- Job: hinge between the two segments of a prosthetic child's digit. It goes in from one side without tools and stays in.
- Datum: the digit's middle plane, on the pivot axis.
- Inner segment: tongue 5.2 wide, bore 4.5, turns on the pin through 90°.
- Fingertip fork: cheeks from 2.9 to 5.2 on each side, with outside pockets down to 3.9.
- Entry cheek: 4.5 hole with a flat 1.5 from the axis, toward the tip; pocket from 1.6 toward the tip to 3.6 toward the knuckle, 3.8 high.
- Far cheek: hole 3.8 high, from 1.5 toward the tip to 2.25 toward the knuckle; pocket 6.0 along, 4.9 high.
- Load: 22 N along the digit, none along the pin.
- Nothing may stand out of the cheeks.
- Sweat, up to 40 °C. 100 a year.

The pin has to snap through the far cheek and still carry 22 N, so the direction of its slit matters. One flat, 1.4 mm from the axis, keys it in the fork. Its two prongs then lie one above the other and spring up and down, while the line's pull runs along the digit and loads both on edge. I estimate 16 MPa there, still to be tested.

The shank is 4.1 mm in a 4.5 mm bore. The barbs spread to 4.5 mm behind the 3.8 mm hole, which is 0.35 mm of catch on each side. A slit 7.2 mm long keeps the strain near 1.5 % as they pass. PLA prongs would crack at that, so the pin is PETG.

It is printed solid and lying on its flat, with the head ending level with it, so the prongs bend along the strands. At 10.1 mm long, it ends flush with the far cheek while its head is seated, 0.3 mm below the face of the entry cheek. The barbs leave it that much play along its axis, so a head that filled its 1.3 mm pocket could slide out and stand 0.3 mm proud of its cheek, which the brief forbids. The head is therefore 1.0 mm thick, and comes level with the cheek at most.

The model, in FreeCAD:

```python
"""Finger pin. Its flat keys it in the fingertip so that the prongs spring across the line's pull, and both bear that on edge: 16 MPa at full pull.
Origin: on the pivot axis under the head, 3.9 from the digit's middle plane. Drawn flat down, as printed; in the digit the flat faces the tip."""

import FreeCAD as App
import Part
from FreeCAD import Vector

BORE, PIN_D, PIN_FLAT = 4.5, 4.1, 3.4
SLOT_W = 5.8
BARB, BARB_L, BARB_LAND = 0.35, 1, 0.5  # the land is one strand wide, so that a barb prints to its full height
BARB_ROOM = 0.3  # between a barb's square back and its ledge when the pin's head is seated
SLIT_L, PRONG_T = 7.2, 1.3  # a prong strains 1.5 % as it snaps, and its tip takes 0.43 of the 0.75 that the slit leaves it
SNUG = 0.1  # on a face of a pin, where it doesn't turn
FINGER_PIN_FLAT, FINGER_HEAD_L = 1.4, 4.8  # its one flat, from the axis; the head ends flush with it to lie on the printer's bed
TIP_PLAN = [(-7, 10.4), (12, 10), (38, 7.2)]  # y, width
FINGER_SEAT = TIP_PLAN[0][1] / 2 - BARB_L - BARB_ROOM  # floor of the recess in each cheek


def slab(x0, x1, y0, y1, z0, z1):
    return Part.makeBox(x1 - x0, y1 - y0, z1 - z0, Vector(x0, y0, z0))


def split_shank(grip, cheek, below, above):
    """A split shank along -x from under its head, flat below to print lying.
    Its barbs are as wide as the bearing bore, and catch behind the narrower hole in the last cheek."""
    barb, neck, end = BORE / 2, BORE / 2 - BARB - SNUG, -grip - BARB_ROOM - BARB_L
    shoulder, waist = end + BARB_L, cheek + SNUG - grip

    # half profile drawn below the axis, so that the flat takes the seam away
    profile = [(0, 0), (0, PIN_D / 2), (shoulder, PIN_D / 2), (shoulder, barb), (shoulder - BARB_LAND, barb), (end, neck), (end, 0), (0, 0)]
    face = Part.Face(Part.makePolygon([Vector(x, 0, -r) for x, r in profile]))
    shank = face.revolve(Vector(0, 0, 0), Vector(1, 0, 0), 360)
    shank = shank.common(slab(end, 0, -BORE, BORE, -below, above))

    outline = [(shoulder, neck), (waist, neck), (waist + 1.5, barb), (shoulder, barb), (shoulder, neck)]
    notch = Part.Face(Part.makePolygon([Vector(x, y, -BORE) for x, y in outline])).extrude(Vector(0, 0, 2 * BORE))

    r = PIN_D / 2 - PRONG_T
    x0, x1 = end - SLIT_L, end + SLIT_L - r
    a, b, c, d = Vector(x0, -r, -BORE), Vector(x1, -r, -BORE), Vector(x1, r, -BORE), Vector(x0, r, -BORE)
    slit = Part.Face(Part.Wire([
        Part.LineSegment(a, b).toShape(),
        Part.Arc(b, Vector(x1 + r, 0, -BORE), c).toShape(),
        Part.LineSegment(c, d).toShape(),
        Part.LineSegment(d, a).toShape(),
    ])).extrude(Vector(0, 0, 2 * BORE))

    for tool in (notch, notch.mirror(Vector(0, 0, 0), Vector(0, 1, 0)), slit):
        shank = shank.cut(tool)
    return shank.removeSplitter()


pin = split_shank(2 * FINGER_SEAT, FINGER_SEAT - SLOT_W / 2, FINGER_PIN_FLAT, BORE)
# thinner than its pocket is deep by the barbs' room, so that it stays within the cheek when the pin slides
head = slab(0, BARB_L, -PIN_FLAT / 2, PIN_FLAT / 2, -FINGER_PIN_FLAT, FINGER_HEAD_L - FINGER_PIN_FLAT)
head = head.makeFillet(0.6, [e for e in head.Edges if e.BoundBox.XLength > BARB_L / 2])

result = pin.fuse(head).removeSplitter()
Part.show(result)
```
